- Purpose: cover the cable opening in a robot's turret, clamp the conduit that leaves it, and let a side branch out.
- Datum: centre of the opening, on the casting face z = 0.
- Opening: 60 mm along x, 34 mm along y. M4 threads at (37, ±22.5) and (−40, 0).
- Conduit: corrugated, 29.8 mm outside, grooves 3 mm apart, axis at y = 0, z = 21, leaving toward +x at x = 47.
- A cradle lies under it from x = 27 to 47: 54 mm wide and 5.25 mm high, with a middle 29.2 mm wide and 15 mm high.
- Branch: two cables, 6.4 and 4.4 mm thick, 10.8 mm together, leave the −y side at (10, −18, 9), rising 27° from the face. Their pull must not reach the plugs inside.
- Room: a casting wall 31 mm away on +y, and a motor above, its underside 53 mm from the face at y = 0 and 45 mm at y = 22.5.
- The looms are already in place when it is fitted.
- 300 a year, used indoors.

The looms cannot be threaded through, so the hood is open underneath and goes on over them. The motor leaves no height to lower it over the conduit: it slides in from the −x end, 9 mm off the face, and is then set down. Its body is 37 mm wide and runs from x = −34 to the mouth at 47, which covers the opening with 1.5 mm to spare on each side. It is 39.5 mm high, which clears the motor, with walls of 2.6 mm. While it slides in, its top is 48.5 mm off the face; only because its top edges are rounded to 12 mm does it pass under the sloping motor, with 1.3 mm to spare.

At the mouth, a pocket with 0.4 mm of play fits over the cradle. Two ribs engage the conduit's grooves, and lugs press on the cradle's ears, so two M4 screws clamp everything. A third lug holds the tail.

The branch leaves by an 11 mm notch that is open at the bottom, so it too goes on over the cables. A barbed tongue above the notch takes a cable tie, and the pull ends there.

The pocket, ribs and notch all open downward, but the flare at the mouth and the tongue's barb are undercut, so a mould would need slides. Sintering in PA12 needs none.

The part in build123d (millimetres):

```python
"""Port hood."""

import math
from dataclasses import dataclass
from build123d import *

CLEAR = {3: 3.4, 4: 4.5, 5: 5.5, 6: 6.6, 8: 9, 10: 11, 12: 13.5}
HEAD_BORE = {3: 6.5, 4: 7.5, 5: 9.5, 6: 11, 8: 14, 10: 18, 12: 19.5}
REAM_STOCK, REAM_PAST = 0.2, 1.5  # a reamer's drill is so much smaller and, in a blind hole, deeper
CUT = Mode.SUBTRACT
AXIS_BUNDLE = 10
CONDUIT_D, CLAMP_L, CLAMP_WALL, CLAMP_EAR, CLAMP_PITCH = 29.8, 20, 3.6, 10.5, 45  # the conduit and the clamps of its ends


@dataclass(frozen=True)
class Hood:
    """Covers an opening in z = 0, and clamps the conduit onto a cradle; the conduit leaves toward +x."""
    tail: float
    reach: float
    high: float
    tilt: float

    @property
    def mouth(self):
        return Plane(Pos(self.reach, 0, self.high) * Rot(0, 90 - self.tilt, 0))

    @property
    def spots(self):
        return [*grid([self.reach - CLAMP_L / 2], both(CLAMP_PITCH / 2)), (self.tail - 6, 0)]


HOODS = {"Port": Hood(-34, 47, 21, 0), "Shoulder": Hood(-18, 40, 26, 12)}
J2_LEAD_EXIT = Plane((10, -18, 9), (0, 1, 2), (0, -2, 1))  # in the side of the port hood


@dataclass(frozen=True)
class Holes:
    """Holes of one kind that enter a face; the face's z points out of the metal."""
    face: Plane
    spots: list
    d: float
    depth: float
    thread: int = 0
    thread_depth: float = 0
    blind: bool = False
    head_d: float = 0
    head_depth: float = 0
    reamed: bool = False
    sink_d: float = 0

    @property
    def seats(self):
        """Where the heads of the screws bear."""
        return [self.face.location * Pos(x, y, -self.head_depth) for x, y in self.spots]


def top(z):
    return Plane((0, 0, z), (1, 0, 0), (0, 0, 1))


def ahead(x, z=0):
    return Plane((x, 0, z), (0, 1, 0), (1, 0, 0))


def behind(x, z=0):
    return Plane((x, 0, z), (0, -1, 0), (-1, 0, 0))


def grid(xs, ys):
    return [(x, y) for x in xs for y in ys]


def both(size):
    return -size, size


def clear(face, spots, screw, depth, sunk=0):
    return Holes(face, spots, CLEAR[screw], depth, head_d=HEAD_BORE[screw] if sunk else 0, head_depth=sunk)


def outline(points, plane=Plane.XY):
    """A closed sketch through (x, y) or (x, y, corner radius)."""
    face = Face(Wire.make_polygon([p[:2] for p in points]))
    for x, y, radius in (p for p in points if len(p) > 2):
        face = face.fillet_2d(radius, [min(face.vertices(), key=lambda v: math.dist((v.X, v.Y), (x, y)))])
    return plane * (face if face.normal_at().Z > 0 else -face)


def spin(points, face=Plane.XY, mode=Mode.ADD):
    """Revolves (radius, height) about the z axis of a face."""
    revolve(outline(points, Plane(face.origin, face.x_dir, -face.y_dir)), Axis(face.origin, face.z_dir), mode=mode)


def drill(patterns):
    tools = []
    for holes in patterns:
        r = holes.d / 2
        steps = [(r, holes.depth)]
        if holes.thread:
            steps = [(holes.thread / 2, holes.thread_depth)] + steps * holes.blind
        if holes.reamed and holes.blind:
            steps.append((r - REAM_STOCK / 2, holes.depth + REAM_PAST))
        if holes.head_d:
            steps.insert(0, (holes.head_d / 2, holes.head_depth))
        starts = [0] + [depth for _, depth in steps]
        side = [p for (radius, depth), start in zip(steps, starts) for p in ((radius, -start), (radius, -depth))]
        if holes.sink_d:
            side[:1] = [(holes.sink_d / 2, 0), (r, r - holes.sink_d / 2)]
        tool = revolve(outline([(0, 0), *side, (0, side[-1][1] - 0.6 * side[-1][0] * holes.blind)], Plane.XZ), mode=Mode.PRIVATE)
        tools += [holes.face.location * Pos(x, y) * tool for x, y in holes.spots]
    add(tools, mode=CUT)


def strip(x0, x1, y0, y1, radius=3):
    return [(x0, y0, radius), (x1, y0, radius), (x1, y1, radius), (x0, y1, radius)]


def mirrored(half):
    return half + [(x, -y, *r) for x, y, *r in reversed(half)]


def tie_tongue(frame, r, root, tip):
    """Lies on the +x side of a bundle that runs along z; a barb keeps the tie on."""
    barb = math.copysign(2.5, root - tip)
    extrude(frame * outline([(r, root), (r + 4, root), (r + 4, tip + barb), (r + 5.5, tip + barb), (r + 5.5, tip), (r + 1, tip), (r, tip + barb)], Plane.XZ), 6, both=True)


def hood_body(hood, wall):
    """A hood's outside, or with a wall the room in it."""
    r, lean, ends = CONDUIT_D / 2 + CLAMP_WALL - wall, math.radians(hood.tilt), (hood.tail + wall, hood.reach + CLAMP_L)
    roof = [(x, hood.high + r / math.cos(lean) + (x - hood.reach) * math.tan(lean)) for x in reversed(ends)]
    with BuildPart() as body:
        extrude(outline([*grid(ends, [-r]), *roof], Plane.XZ), r, both=True)
        fillet(body.edges(), 12 - wall)
        split(bisect_by=top(0))
        split(bisect_by=behind(hood.reach - CLAMP_L * (wall > 0)))
    return body.part


def cradle_block(hood, gap):
    """The cradle before it is bored, or with a gap its room in the hood."""
    r, half, ear = CONDUIT_D / 2 - 0.3 + gap, CLAMP_PITCH / 2 + 4.5 + gap, CLAMP_EAR / 2
    with BuildPart() as block:
        section = mirrored([(0, -half), (ear, -half), (ear, -r), (2 * hood.high, -r)])
        extrude(outline([(y, z) for z, y in section], Plane.YZ.offset(hood.reach)), CLAMP_L + gap, dir=(-1, 0, 0))
        split(bisect_by=Plane(hood.mouth.location * ahead(0 if gap else 6).location))
    return block.part


def clamp_bore(hood):
    """Flared at the mouth; two ribs engage the corrugations."""
    r = CONDUIT_D / 2
    ribs = [p for z in (4 - CLAMP_L, 7 - CLAMP_L) for p in ((r, z - 0.6), (r - 1, z - 0.4), (r - 1, z + 0.4), (r, z + 0.6))]
    spin([(0, -1.5 * CLAMP_L), (r, -1.5 * CLAMP_L), *ribs, (r, -4), (r + 1.5, 0), (r + 1.5, CLAMP_L / 2), (0, CLAMP_L / 2)], hood.mouth, CUT)
    drill([clear(top(2 * hood.high), hood.spots, 4, 2 * hood.high, 2 * hood.high - CLAMP_EAR)])


def conduit_hood(hood):
    """Open underneath: it goes on over the laid loom."""
    with BuildPart() as piece:
        add(hood_body(hood, 0))
        for ears in (strip(hood.reach - CLAMP_L, hood.reach, *both(CLAMP_PITCH / 2 + 4.5)), strip(hood.tail - 11, 0, -6, 6)):
            extrude(outline(ears), CLAMP_EAR, dir=(0, 0, 1))
        add(hood_body(hood, CLAMP_WALL - 1), mode=CUT)
        add(cradle_block(hood, 0.4), mode=CUT)
        clamp_bore(hood)
    return piece.part


with BuildPart() as hood:
    add(conduit_hood(HOODS["Port"]))
    with BuildSketch(J2_LEAD_EXIT):  # the branch leaves by a notch, tied to a tongue
        with Locations((-10, 0)):
            SlotCenterToCenter(20, AXIS_BUNDLE + 1)
    extrude(amount=9, both=True, mode=CUT)
    tie_tongue(J2_LEAD_EXIT.location, AXIS_BUNDLE / 2 + 0.4, 2, 18)

result = hood.part
```
